This is the fixed front axle of a hand-pushed glass trolley. A tilting mast turns on it, and a sliding stub axle enters each end. Distances are from its middle.

- Bushes of 40.3 mm bore turn on it, centred at 26 mm on both sides and at 213 mm on one side.
- Frame cheeks and collars, bored 40.5 mm, hold it between 38.5 and 62.5 mm each side.
- Stub axles are 30 mm in diameter. An 8 mm pin, horizontal and square to the axle, locks each at 170 mm.
- Wheel load: up to 2.9 kN upward at 395 mm on each side, with shocks from kerbs.
- Wheel hubs begin at 258 mm; the outermost bush ends at 225 mm.
- Wet building sites. 150 a year.

The bushes fix the outside at 40 mm and the stubs need a free bore, so only the wall and the steel are left to carry the load. A 31 mm bore gives the stubs 1 mm of play and leaves a 4.5 mm wall.

Bending at the inner bushes is 2.9 kN × 0.37 m, about 1.07 kN·m. Over 4.0 cm³ that makes 270 MPa. S355 would yield at a shock of 1.3 times the load, so the tube is 42CrMo4.

It is turned to length and diameter, because the bushes run on its outside. At 490 mm long it reaches 20 mm past the outer bush and stops 13 mm short of each hub. Two 8.5 mm cross holes take the pins. They run horizontally, near the neutral axis for the wheel load. The running surfaces stay free of paint.

The model, in CadQuery:

```python
"""Cross tube, along z from one end at z = 0; the axle's middle is at z = 245, and x is horizontal."""

import cadquery as cq

edge_break = 0.5
cross_tube = (40, 4.5)
cross_tube_l = 490
track_pin_y = 170
beam_pin_d = 8

blank = (
    cq.Workplane("XY")
    .circle(cross_tube[0] / 2)
    .circle(cross_tube[0] / 2 - cross_tube[1])
    .extrude(cross_tube_l)
    .faces("<Z or >Z")
    .edges()
    .chamfer(edge_break)
)

holes = (
    cq.Workplane("YZ")
    .pushPoints([(0, cross_tube_l / 2 + s * track_pin_y) for s in (1, -1)])
    .circle((beam_pin_d + 0.5) / 2)
    .extrude(cross_tube[0], both=True)
)

result = blank.cut(holes)
```
